Each pole of our 690 V air circuit breaker needs a shaft that holds the arc plates above its contacts. Arcs of up to 80 kA burn in it, and the gas may leave only upwards, through the lid.

Zero is the middle of the chamber's opening, on the case's flat top; y runs rearward. The opening is 83 mm wide and 110 long, with bolt bosses 98 down. Chutes sit at 95 pitch, and a screen stands at y -70.

Fifteen steel plates, 74 x 74 x 3, drop in from above at 6.3 pitch, the first centred at y -46.25, lower edges 88 down. The first has a tongue 50 wide that hangs out below. A copper horn 22 wide rises into the shaft at y 46. A baffle, 76 x 102 x 4, lies on the plates, and the lid's skirt, 14 deep, presses on it. The case has M6 threads at y -62.5 and 62.

Make 12,000 a year.

The housing must hold fifteen plates apart in an arc, insulate them, and close the chamber's top. It is compression moulded in BMC, which withstands arcs and heat.

- **Shaft:** 82 x 108 mm at the top, so it drops into the opening with about 0.5 to spare at each side and 1 at each end. It is open below for the tongue and the horn.
- **Grooves:** 2.8 deep in both side walls, with 3 mm of wall behind them. They end 88 below the seat, so each plate stands on its own ledges. They widen from 3.2 at the foot to about 4.5 at the top, so that one core forms shaft and grooves and draws out upwards.
- **Flange:** 92 x 138.5, it covers the gap round the shaft, and leaves 3 mm to the next chute. The baffle's top lies 10 below the seat and the skirt is 14 deep, which makes the flange 4 thick.
- **Upper end:** the shaft widens to 77 x 103 to take baffle and skirt.
- **Draft:** 0.5° on the walls.

The model, in CadQuery:

```python
"""Chute housing. A grooved shaft that hangs in the chamber by a flange, which closes the gap all round it.

The brief's zero lies at y 150, z 334 here; z points up.
"""

import math
import cadquery as cq


def row(count, pitch, middle=0):
    return [middle + (k - (count - 1) / 2) * pitch for k in range(count)]


def grown(span, by):
    return (span[0] - by, span[1] + by)


DRAFT = 0.5
CLEAR = {3: 3.4, 4: 4.5, 5: 5.5, 6: 6.6, 8: 9, 10: 11}  # clearance holes
SEAT_Z, SEAT_W = 334, 92  # the flat top, on which the flange of each arc chute seals
CHUTE_W, CHUTE_Y, CHUTE_BOTTOM, CHUTE_WALL, CHUTE_EAR = 82, (96, 204), 238, 3, 4
CHUTE_SCREWS = (87.5, 212)
SPLITTER_PITCH, SPLITTER_T, SPLITTER_W, SPLITTER_Z = 6.3, 3, 74, (246, 320)
SPLITTERS = row(14, SPLITTER_PITCH, 151)
FRONT_RUNNER_Y = SPLITTERS[0] - SPLITTER_PITCH


def rounded(width, span, radius):
    """A rounded rectangle, centred in x, over a span in y."""
    return (
        cq.Sketch()
        .push([(0, sum(span) / 2)])
        .rect(width, span[1] - span[0])
        .reset()
        .vertices()
        .fillet(radius)
    )


def chute_section(inset):
    return rounded(CHUTE_W - 2 * inset, grown(CHUTE_Y, -min(inset, CHUTE_WALL + 1.5)), 2)


def chute_flange():
    return rounded(SEAT_W, grown(CHUTE_SCREWS, 7), 5)


def level(z):
    return cq.Workplane("XY", origin=(0, 0, z))


top, rib = SEAT_Z + CHUTE_EAR, 4

# shaft and flange, both narrowing downwards
housing = level(top).placeSketch(chute_section(0)).extrude(CHUTE_BOTTOM - top, taper=DRAFT)
housing = housing.union(level(top).placeSketch(chute_flange()).extrude(SEAT_Z - top, taper=DRAFT))

# wide mouth above the splitters, narrower shaft between the ribs below
mouth = level(top).placeSketch(chute_section(CHUTE_WALL - 0.5)).extrude(SPLITTER_Z[1] - top, taper=DRAFT)
shaft = (
    level(SPLITTER_Z[1])
    .placeSketch(rounded(SPLITTER_W - rib, grown(CHUTE_Y, -CHUTE_WALL), 1.5))
    .extrude(CHUTE_BOTTOM - SPLITTER_Z[1], taper=DRAFT)
)
housing = housing.cut(mouth).cut(shaft)

# grooves, to size at their lower end and wider at the top
groove_depth = SPLITTER_Z[1] - SPLITTER_Z[0]
widening = 2 * groove_depth * math.tan(math.radians(DRAFT))
grooves = (
    level(SPLITTER_Z[1])
    .pushPoints([(0, y) for y in [FRONT_RUNNER_Y, *SPLITTERS]])
    .rect(SPLITTER_W + 0.3 + widening, SPLITTER_T + 0.2 + widening)
    .extrude(-groove_depth, taper=DRAFT)
)
housing = housing.cut(grooves)

# screw holes in the flange
screws = (
    level(top)
    .pushPoints([(0, y) for y in CHUTE_SCREWS])
    .circle(CLEAR[6] / 2)
    .extrude(SEAT_Z - top)
)
housing = housing.cut(screws)

result = housing
```
